Twenty-four microcentrifuge tubes, 1.5 or 2 mL in any position, stand upright and dry in this unpowered cold store; each has a 10.8 mm body that fits freely in an 11.0 to 11.6 mm hole, is 39 to 40.6 mm long, and ends either round or in an 18 mm taper to a 4 mm tip. Tube centres need 17 mm both ways for the caps, 12 mm of every tube must stay exposed, and closing a cap pushes 70 N down through a tube towards the bench or wet ice below. Starting at 4 °C, the part must cool 196 J/K of tubes and samples from 22 °C to below 10 °C, weigh under 700 g, fit 130 x 85 mm, survive -80 to 121 °C and washing, and carry a lasting colour, at 3,000 a year.

The heat balance asks for 196 x 12 / 6 = 392 J/K within 700 g. Aluminium does that with 436 g; steel would need 784 g. A solid 118 x 77 x 30 mm block of 6061-T6 weighs 600 g and stores 540 J/K.

Four rows of six at 17 mm fit the footprint.

Each well is an 11 mm bore, straight for 20.5 mm, then a 118° cone. A round tube rests on that cone on a ring 5.6 mm across. A 5 mm dimple inside the ring holds the pointed tip. At 24 mm deep, the well guides about 5 mm of the tapered tube's cylinder and leaves 15 mm of the shortest tube exposed. The 6 mm closed floor keeps meltwater out and sees about 0.9 MPa of shear from a cap, 70 N round a 4 mm tip.

The block is milled from flat bar, and stock drills leave the bore, seat and dimple. Blue anodising gives the colour; 0.5 mm chamfers clear the burrs.

CAD program (build123d, mm):

```python
"""Block. Solid heat store; the origin is the middle of its underside."""

from math import radians, tan
from build123d import *

LENGTH, WIDTH, HEIGHT = 118, 77, 30
CORNER_R = 5
TOP_CHAMFER = 0.5
FOOT_CHAMFER = 0.3  # edge break round the plain, flat underside
COLUMNS, ROWS = 6, 4
PITCH = 17  # clears the cap hinges both ways
WELL_D = 11  # tube 1.5 hole and tube 2 hole, for a body of 10.8
WELL_DEPTH = 24  # to the point of the floor
BORE_DEPTH = 20.5  # length of the straight wall
LEAD_IN = 0.5
SEAT_ANGLE = 118  # the well drill's own cone carries a round 2 mL tube
FLOOR_D = 5  # dimple that centres the tip of a 1.5 mL tube
FLOOR_ANGLE = 140  # drill point


def cone_height(diameter, angle):
    """Height of a cone from its base diameter and included angle."""
    return diameter / 2 / tan(radians(angle / 2))


SEAT_DEPTH = BORE_DEPTH + cone_height(WELL_D - FLOOR_D, SEAT_ANGLE)
FLOOR_DEPTH = WELL_DEPTH - cone_height(FLOOR_D, FLOOR_ANGLE)  # foot of the dimple's short wall
WELLS = GridLocations(PITCH, PITCH, COLUMNS, ROWS).locations


def make_well():
    """The room of one well, with its mouth at z = 0."""
    with BuildPart() as well:
        with BuildSketch(Plane.XZ):
            Polygon(
                (0, 0),
                (0, -WELL_DEPTH),
                (FLOOR_D / 2, -FLOOR_DEPTH),
                (FLOOR_D / 2, -SEAT_DEPTH),
                (WELL_D / 2, -BORE_DEPTH),
                (WELL_D / 2, -LEAD_IN),
                (WELL_D / 2 + LEAD_IN, 0),
                align=None,
            )
        revolve(axis=Axis.Z)
    return well.part


well = make_well()
with BuildPart() as block:
    with BuildSketch():
        RectangleRounded(LENGTH, WIDTH, CORNER_R)
    extrude(amount=HEIGHT)
    chamfer(block.edges().group_by(Axis.Z)[-1], TOP_CHAMFER)
    chamfer(block.edges().group_by(Axis.Z)[0], FOOT_CHAMFER)
    with Locations((0, 0, HEIGHT)), Locations(WELLS):
        add(well, mode=Mode.SUBTRACT)

result = block.part
```
